Two upright walls flank the battery bay at the tail of a welded 5 t carrier. I want one piece that serves on both sides; that makes 60 a year.

Datum: lower front corner. The belly plate is at z = 0 and the load deck's underside at z = 209.2. A bulkhead stands at x = 0, the rear wall at x = 393.2. Belly and deck are 19 mm plate.

The rear wheels are bolted under that deck, and up to 9 kN per side passes from it into the body.

Up to three 7 mm leads run along the wall at z = 21, 47 and 73. P-clips hold them at x = 99 and 309, each with its M5 screw 12 above the lead. On one side a lead crosses the wall at x = 361, z = 31, in a snap-in grommet for a 20 mm hole in 19 mm plate. The bay is dry but dusty.

This wall ties deck and belly together, so it fills the space between its four neighbours: 393.2 x 209.2, welded along the top and bottom.

Strength doesn't set the thickness. Even if one wall took all 9 kN in shear, 209 x 19 mm of section would see 2.3 MPa. I take S235 at 19 mm, the thickness of belly and deck, for which the grommet is made too.

The outline is a plain laser-cut rectangle. Six M5 threads go right through, so the clips need no nuts behind. They stand at z = 33, 59 and 85. The 20 mm lead hole is cut in every wall. It stays unused on one side, which costs less than keeping two versions apart.

The part in build123d (millimetres):

```python
"""Bay wall, drawn in the vehicle's coordinates: the brief's lower front corner lies at x = 2430.88, y = 69.05. Here y points up (the brief's z), and the thickness runs along z."""

from build123d import *

PLATE_T = 19.05
MEDIUM_T = 15.88
WALL_T = 12.7
LENGTH = 2840
SKIRT_Z = 50
REAR_X, REAR_Z = 2415, 310
BELLY_Z = SKIRT_Z + PLATE_T
SCANNER_DUCT_D = 20
SEAT_Z = REAR_Z - WALL_T
REAR_LEAD_X = 2792
REAR_LEAD_Z = 100
SIGNAL_D = 7
CLIP_REACH = {22: 18, 16: 14.5, 12: 13, 7: 12}
BAY_LEAD_Z = (90, 116, 142)
BAY_CLIP_X = (2530, 2740)
BAY_SCREWS = [(x, z + CLIP_REACH[SIGNAL_D]) for z in BAY_LEAD_Z for x in BAY_CLIP_X]


def block(x0, x1, y0, y1, mode=Mode.ADD):
    with Locations((x0, y0)):
        Rectangle(x1 - x0, y1 - y0, align=Align.MIN, mode=mode)


def holes(points, d):
    with Locations(*points):
        Circle(d / 2, mode=Mode.SUBTRACT)


with BuildPart() as wall:
    with BuildSketch():
        block(REAR_X + MEDIUM_T, LENGTH - MEDIUM_T, BELLY_Z, SEAT_Z - PLATE_T)
        holes([(REAR_LEAD_X, REAR_LEAD_Z)], SCANNER_DUCT_D)
        holes(BAY_SCREWS, 5)
    extrude(amount=PLATE_T)

result = wall.part
```
